- Closes the motor case inside a robot's shoulder drive, holds the rotor's rear bearing and carries the brake and driver board. One per robot, 25 a year.
- Datum: the motor case's end face, z = 0, with z towards the brake.
- Case: rim 121 mm outside, 115.05 mm bore, clear for the first 3 mm.
- Bearing: 6904 (20 × 37 × 9), its inner face at z = -2.
- Brake: 84 mm across, 5 N m, seated at z = 10; three M4 screws on a 76 mm circle at 30°, 150° and 270°.
- Board: 108 mm across, on three M3 posts on a 98 mm circle at 90°, 210° and 330°.
- Three M8 screws on a 140 mm circle, at 60°, 180° and 300°, draw the piece on to the case.
- A 4 mm motor lead passes at 0°, 69 mm from the axis. Its plug is already fitted. A slit rubber grommet, made for a 10 mm notch in 10 mm plate, keeps it off the metal's edge.
- All this sits in a drum of 156 mm bore, sealed and dry.

The rear bearing must line up with the one in the motor case, so the shield is turned, with its bearing seat and locating spigot on the same axis. 6061-T6 is enough for a 5 N m brake and stays bare inside the sealed drum.

The disc is 155 mm across and 10 mm thick, with a 2 mm spigot of 115.01 mm that has 0.04 mm of play in the case. The bearing seat is 9.1 mm deep, behind a 2.9 mm lip.

The M8 screws pull 9.5 mm outside the case's rim and so bend the disc. They need only hold the shield on, and are tightened to a quarter of their usual torque.

Brake and board screw into threads that go right through, where the metal is 12 mm thick. The lead gets a 10 mm notch open at the rim: it is laid in from the side, which a closed hole would not allow with the plug on.

The part in build123d (millimetres):

```python
"""Shoulder end shield.

z runs from the joint's output face towards the brake; the motor case's end face, z = 0 in the brief, lies at 158.5 here.
"""

import math
from types import SimpleNamespace as Sizes
from build123d import *

CLEAR = {2.5: 2.9, 3: 3.4, 4: 4.5, 5: 5.5, 6: 6.6, 8: 9, 10: 11, 12: 13.5, 16: 17.5}
TIGHT = 0.02
SLIP = 0.04
LARGE_BRAKE = Sizes(name="Large brake", d=84, l=17, pcd=76, screw=4, bore=14, key=5, key_l=12, torque=5, grams=520)
MEDIUM_BRAKE = Sizes(name="Medium brake", d=56, l=14, pcd=50, screw=3, bore=8, key=2, key_l=8, torque=1.3, grams=190)
SMALL_BRAKE = Sizes(name="Small brake", d=42, l=16, pcd=36, screw=3, bore=8, key=2, key_l=8, torque=0.5, grams=120)
LARGE_BOARD = Sizes(name="Large driver board", d=108, pcd=98, start=90, leads=(6, 4), sockets={"bus": (37, 10), "motor": (39, -10), "brake": (33, -21), "home": (31, 33)})
SMALL_BOARD = Sizes(name="Small driver board", d=58, pcd=50, start=80, leads=(3.6, 2.6), sockets={"bus": (14, 9.5), "motor": (16, -6), "brake": (9, -19), "home": (-21, 10)})
STANDOFF_L = 20


def joint_sizes(**given):
    """Adds the stations along a joint's axis, measured from its output face."""
    j = Sizes(**given)
    j.z_bearing = j.seal[2] + 4
    j.z_disc = j.z_bearing + j.bearing[2]
    j.z_cup = j.z_disc + 5
    j.z_hub = j.z_cup + j.gear.l
    j.z_case = j.z_hub - j.gear.p
    j.z_spline = j.z_case - j.gear.w
    j.z_front = j.z_hub + 3
    j.z_stack = j.z_front + j.ball[3] + 2 + j.motor.winding
    j.z_rear = j.z_stack + j.motor.stack + j.motor.winding + 4
    j.z_brake = j.z_rear + j.ball[3] + 3
    j.z_board = j.z_brake + STANDOFF_L
    j.z_cap = j.length - j.cap_t
    j.cord = 1.5 if j.support else 1
    j.cap_pcd = (j.d + j.gear.d) / 2
    return j


GEAR_45 = Sizes(series="high-torque", size=45, ratio=160, torque=523, d=155, w=19, pcd=140, screw=8, l=58.5, pitch=114.3, boss=72, bore=36, boss_pcd=54, boss_n=8, boss_screw=12, p=8.2, hub=42, shaft=19, key=6, key_l=20, end_screw=6, grams=(1150, 460, 690))
GEAR_17 = Sizes(series="standard", size=17, ratio=120, torque=24, d=60, w=6.5, pcd=54, screw=3, l=32.5, pitch=43.2, boss=27.2, bore=11, boss_pcd=19, boss_n=6, boss_screw=5, p=4.6, hub=19, shaft=8, key=2, key_l=8, end_screw=3, grams=(75, 30, 45))
MOTOR_115 = Sizes(d=115, stack=30, winding=6.5, gap=87, bore=72, torque=5.2, amps=4.2, grams=(1080, 440))
MOTOR_40 = Sizes(d=40, stack=22, winding=3.5, gap=25.5, bore=17, torque=0.27, amps=1.2, grams=(125, 40))
SHOULDER = joint_sizes(name="Shoulder", d=188, length=240, flat=87, gear=GEAR_45, motor=MOTOR_115, brake=LARGE_BRAKE, board=LARGE_BOARD, bearing=(80, 120, 16), seal=(90, 110, 12), ball=(6904, 20, 37, 9), support=(6204, 20, 47, 14),
                       out=(66, 8, 10), dowel=(78, 6, 20), pilot=32, carrier=(150, 6), flange_t=8, cap_t=20, cap_screw=6, saddle=(8, 26, (-30, 0, 30)), saddle_half=58, web=18, plug=(16, 200))
ROLL = joint_sizes(name="Roll", d=78, length=150, flat=0, gear=GEAR_17, motor=MOTOR_40, brake=SMALL_BRAKE, board=SMALL_BOARD, bearing=(50, 80, 13), seal=(55, 70, 8), ball=(6800, 10, 19, 5), support=None,
                   out=(44, 8, 4), dowel=(44, 3, 10), pilot=20, carrier=(87.5, 3), flange_t=4, cap_t=22, cap_screw=4, saddle=None, plug=(12, 72))
UP = (Align.CENTER, Align.CENTER, Align.MIN)
CUT = Mode.SUBTRACT
CENTRE = [(0, 0)]


def polar(r, angle, at=(0, 0)):
    return at[0] + r * math.cos(math.radians(angle)), at[1] + r * math.sin(math.radians(angle))


def bolt_circle(pcd, count, start=0.0, at=(0, 0)):
    return [polar(pcd / 2, start + 360 * k / count, at) for k in range(count)]


def top(z):
    return Plane.XY.offset(z)


def outline(points):
    """A sketch through corners (x, y) or (x, y, radius)."""
    area = sum(a[0] * b[1] - b[0] * a[1] for a, b in zip(points, points[1:] + points[:1]))
    with BuildSketch(mode=Mode.PRIVATE) as shape:
        Polygon(*[p[:2] for p in (points if area > 0 else points[::-1])], align=None)
        for radius in sorted({p[2] for p in points if len(p) > 2 and p[2]}):
            fillet([v for v in shape.vertices() if any(p[2:] == (radius,) and math.dist(p[:2], (v.X, v.Y)) < 1e-4 for p in points)], radius)
    return shape.sketch


def turned(*profile, plane=Plane.XY, mode=Mode.ADD):
    """Revolves corners (diameter, z) or (diameter, z, chamfer) about the plane's normal."""
    spots, points = [Vector(p[0] / 2, p[1]) for p in profile], []
    for k, (p, here) in enumerate(zip(profile, spots)):
        points += [here + (near - here).normalized() * p[2] for near in (spots[k - 1], spots[(k + 1) % len(spots)])] if len(p) > 2 else [here]
    revolve(plane.location * Plane.XZ.location * outline([(p.X, p.Y) for p in points]), Axis(plane.origin, plane.z_dir), mode=mode)


def boss(d, z0, z1, spots=CENTRE, plane=Plane.XY, mode=Mode.ADD):
    with Locations(plane.offset(z0)), Locations(*spots):
        Cylinder(d / 2, z1 - z0, align=UP, mode=mode)


def bored(face, spots, d, depth):
    boss(d, -depth, 0, spots, face, CUT)


def slot(face, spot, length, width, depth, angle=0, mode=CUT):
    with BuildSketch(face, mode=Mode.PRIVATE) as shape:
        with Locations(spot):
            SlotOverall(length, width, rotation=angle)
    extrude(shape.sketch, amount=-depth, mode=mode)


def spline_screws(j):
    """Nine screws hold the circular spline and the motor case; three long ones also draw the end shield on.
    As the shield overhangs the case, the long ones are tightened to a quarter of the others' torque."""
    spots = bolt_circle(j.gear.pcd, 12, 60)
    return [p for k, p in enumerate(spots) if k % 4], spots[::4]


def board_holes(board):
    return bolt_circle(board.pcd, 3, board.start)


def lead_holes(j):
    """The notches in the end shield's rim, into which the leads are laid with their plugs on: spots and width. The roll's bus lead has one of its own."""
    return [polar(j.gear.pcd / 2 - 1, a) for a in ((0, 24) if j is ROLL else (0,))], 10 if j.brake is LARGE_BRAKE else 5.5


j = SHOULDER

g, ball, spigot = j.gear, j.ball, j.motor.d + 0.05 - SLIP
spots, width = lead_holes(j)
with BuildPart() as shield:
    turned((ball[2] - TIGHT / 2, j.z_rear, 0.3), (spigot, j.z_rear, 0.3), (spigot, j.z_rear + 2), (g.d, j.z_rear + 2, 0.3), (g.d, j.z_brake, 0.3), (ball[2] - 3, j.z_brake), (ball[2] - 3, j.z_brake - 2.9), (ball[2] - TIGHT / 2, j.z_brake - 2.9))
    face, through = top(j.z_brake), j.z_brake - j.z_rear
    bored(face, spline_screws(j)[1], CLEAR[g.screw], through)
    bored(face, bolt_circle(j.brake.pcd, 3, 30), j.brake.screw, through)
    if j.brake is not MEDIUM_BRAKE:
        bored(face, board_holes(j.board), 3, through)
    for x, y in spots:
        angle = math.degrees(math.atan2(y, x))
        slot(face, polar(width, angle, (x, y)), 3 * width, width, through, angle)

result = shield.part
```
